Two identical links, one 20 mm above the other, carry a mower's cutting deck and keep it level while they swing from -7.4° to +22.8°. That makes 60,000 a year, in wet grass.

Datum is the middle of the front pivot, x to the left, y rearward, in mm. The front pin, Ø6, is held by cheeks with inner faces at x ±41.8. The rear pin, Ø6, lies at y 155 and passes through the deck's upright, x ±15.9. The pins run in plain bushes: Ø8 outside, 7 long, plus a 1 mm flange of Ø12.

On the lower link a yoke lifts with up to 300 N at y 44, through Ø4 pins that end at x -38.5 and -1.5. The lift's frame stands through both links, x -28 to -12, y 28 to 60. The upper link carries a Ø6 × 3 magnet on top at (22, 74.5), and the blade motors' leads, Ø4, tied along the outside of both its sides at y 38 and 62.

The lift pulls 20 mm off centre, so twist matters as much as bending. I mould an open frame in PA6-GF30: two side rails, a rib beside the lift, and a zigzag rib that ties the rails together against twist. From y 82 to 134 a web 2.6 mm thick closes the frame at mid-height.

The frame is 15 mm high. That leaves 5 mm between the links when level, and 20 × cos 22.8° - 15 = 3.4 mm at the top.

The eyes are 8 mm wide, at x ±36.5 in front and ±21.5 behind, bored 8 mm for the bushes. With the flanges on, 0.3 mm remains to each cheek.

A slot 4.2 mm high and 30 mm long crosses the right rail and the rib, and lets the yoke's pins slide as the angle changes. That takes less than 4 mm; the length is there because the yoke goes in askew from below and then turns its pins into the slot, which takes 23 mm. There 300 N at the yoke gives 85 N × 111 mm = 9.4 N m. The slotted rail and the rib alone would see 9,400 / (2 × 117) = 40 MPa. Each pin also presses with 150 N on the strip above the slot, 30 mm long, 5.4 mm high and 3.2 mm thick: 150 × 30 / 8 = 563 N mm, over 15.6 mm³, adds 36 MPa. Moist PA6-GF30 breaks at about 100 MPa, so at 76 MPa the link holds, but with a factor of only 1.3 before the left rail helps.

Both links have slot and magnet seat, so one mould makes both.

The model, in build123d:

```python
"""Deck link. About its front pivot; the upper and the lower link are alike."""

import math
from build123d import *

SIDES = (1, -1)
X = (1, 0, 0)
Z = (0, 0, 1)


def lean(degrees, height):
    return math.tan(math.radians(degrees)) * abs(height)


def both_sides(half):
    """A closed outline from its left half, given from front to rear."""
    return [*half, *[(-p[0], *p[1:]) for p in half[::-1] if p[0]]]


def rect(x0, x1, y0, y1, r=0):
    return [(x0, y0, r), (x1, y0, r), (x1, y1, r), (x0, y1, r)]


MAGNET_SEAT = 6.1
LINK_L = 155
LIFT_X = -20
LINK_H = 15
LINK_FRONT = 36.5
LINK_REAR = 21.5
LINK_EYE = 8
LINK_TIES = (38, 62)


def outline(corners, z=0.0, grow=0.0):
    """A closed wire at height z through corners (x, y, radius), moved outward by grow."""
    points = [Vector(c[0], c[1], z) for c in corners]
    hand = math.copysign(1, sum(a.cross(b).Z for a, b in zip(points, points[1:] + points[:1])))
    bends = []
    for k, (corner, p) in enumerate(zip(corners, points)):
        a, b = (p - points[k - 1]).normalized(), (points[(k + 1) % len(points)] - p).normalized()
        tip = p + (a + b).cross(Vector(0, 0, hand)) * (grow / (1 + a.dot(b)))
        if len(corner) < 3 or not corner[2]:
            bends.append([tip])
            continue
        r, half = max(corner[2] + grow * math.copysign(1, a.cross(b).Z * hand), 0.4), math.acos(a.dot(b)) / 2
        bends.append([tip - a * r * math.tan(half), tip + (b - a).normalized() * r * (1 / math.cos(half) - 1), tip + b * r * math.tan(half)])
    edges = []
    for bend, following in zip(bends, bends[1:] + bends[:1]):
        edges += [Edge.make_three_point_arc(*bend)] if len(bend) > 1 else []
        edges.append(Edge.make_line(bend[-1], following[0]))
    return Wire(edges)


def block(corners, z0, z1, grow=0.0, draft=1.0):
    """An outline at z0, drawn to z1 and narrowing by the draft."""
    if not draft:
        return Solid.extrude(Face(outline(corners, z0, grow)), (0, 0, z1 - z0))
    return Solid.make_loft([outline(corners, z0, grow), outline(corners, z1, grow - lean(draft, z1 - z0))], ruled=True)


def post(d, z0, z1, at=(0, 0), draft=1.0):
    """A round of diameter d at z0, drawn to z1 and narrowing by the draft."""
    base = Plane((at[0], at[1], z0), x_dir=X, z_dir=(0, 0, math.copysign(1, z1 - z0)))
    return Solid.make_cone(d / 2, d / 2 - lean(draft, z1 - z0), abs(z1 - z0), base) if draft else Solid.make_cylinder(d / 2, abs(z1 - z0), base)


def rod(d, start, end):
    way = Vector(end) - Vector(start)
    return Solid.make_cylinder(d / 2, way.length, Plane(start, z_dir=way))


def across(profile, x0, x1, grow=0.0, draft=0.0):
    """A side profile (y, z, radius) drawn along x."""
    return Plane.YZ * block(profile, x0, x1, grow, draft)


LINK_MAGNET, LINK_SLOT, LINK_RIB = (22, 74.5), rect(29, 59, -2.1, 2.1, 2), 2 * LIFT_X + LINK_FRONT  # the yoke hangs midway between this rib and the right rail
LINK_BRACE = [(2, 13), (LINK_FRONT, sum(LINK_TIES) / 2), (2, 80), (-24, 108), (0, 136), (24, 108), (-16, 80)]  # a zigzag rib against twist keeps the deck level on its off-centre yoke

front, rear, rail, brace, top = LINK_FRONT, LINK_REAR, 1.7, 1.6, LINK_H / 2
with BuildPart() as link:
    add(block(both_sides([(front + rail, 0), (front + rail, 72, 40), (rear + rail, 116, 40), (rear + rail, LINK_L)]), 0, top))
    windows = [rect(rail - front, front - rail, -5, 11.2), rect(rail - rear, rear - rail, 137.6, LINK_L + 5)]
    windows += [[(rail - front, 14.4, 3), (LINK_RIB - rail, 14.4, 3), (LINK_RIB - rail, 78.4, 3), (rail - front + 2.8, 78.4, 2), (rail - front, 66)], [(LINK_RIB + rail, 14.4, 3), (front - rail, 14.4, 3), (front - rail, 66), (front - rail - 2.8, 78.4, 2), (LINK_RIB + rail, 78.4, 3)]]
    add([block(w, 0, top + 1, draft=-1) for w in windows], mode=Mode.SUBTRACT)
    add(block(both_sides([(31.2, 81.6, 2), (rear - rail, 115.5, 40), (rear - rail, 134.4, 2)]), 1.3, top + 1, draft=-1), mode=Mode.SUBTRACT)
    add([Plane(start, x_dir=Vector(end) - Vector(start), z_dir=Z) * block(rect(0, math.dist(start, end), -brace, brace), 0, top) for start, end in zip(LINK_BRACE, LINK_BRACE[1:])])
    fillet([edge for edge in link.edges(Select.NEW) if abs(edge.tangent_at(0.5).Z) > 0.9], 0.8)
    add(post(9.6, 0, top, LINK_MAGNET))
    mirror(about=Plane.XY)
    eyes = [(s * x, y) for x, y in ((front, 0), (rear, LINK_L)) for s in SIDES]
    add([rod(LINK_H, (x - LINK_EYE / 2, y, 0), (x + LINK_EYE / 2, y, 0)) for x, y in eyes])
    add([rod(8, (x - 5, y, 0), (x + 5, y, 0)) for x, y in eyes] + [post(MAGNET_SEAT, top, top - 3, LINK_MAGNET, 0), post(4.6, -top - 1, top, LINK_MAGNET, 0), across(LINK_SLOT, -50, LINK_RIB + 4)], mode=Mode.SUBTRACT)

result = link.part
```
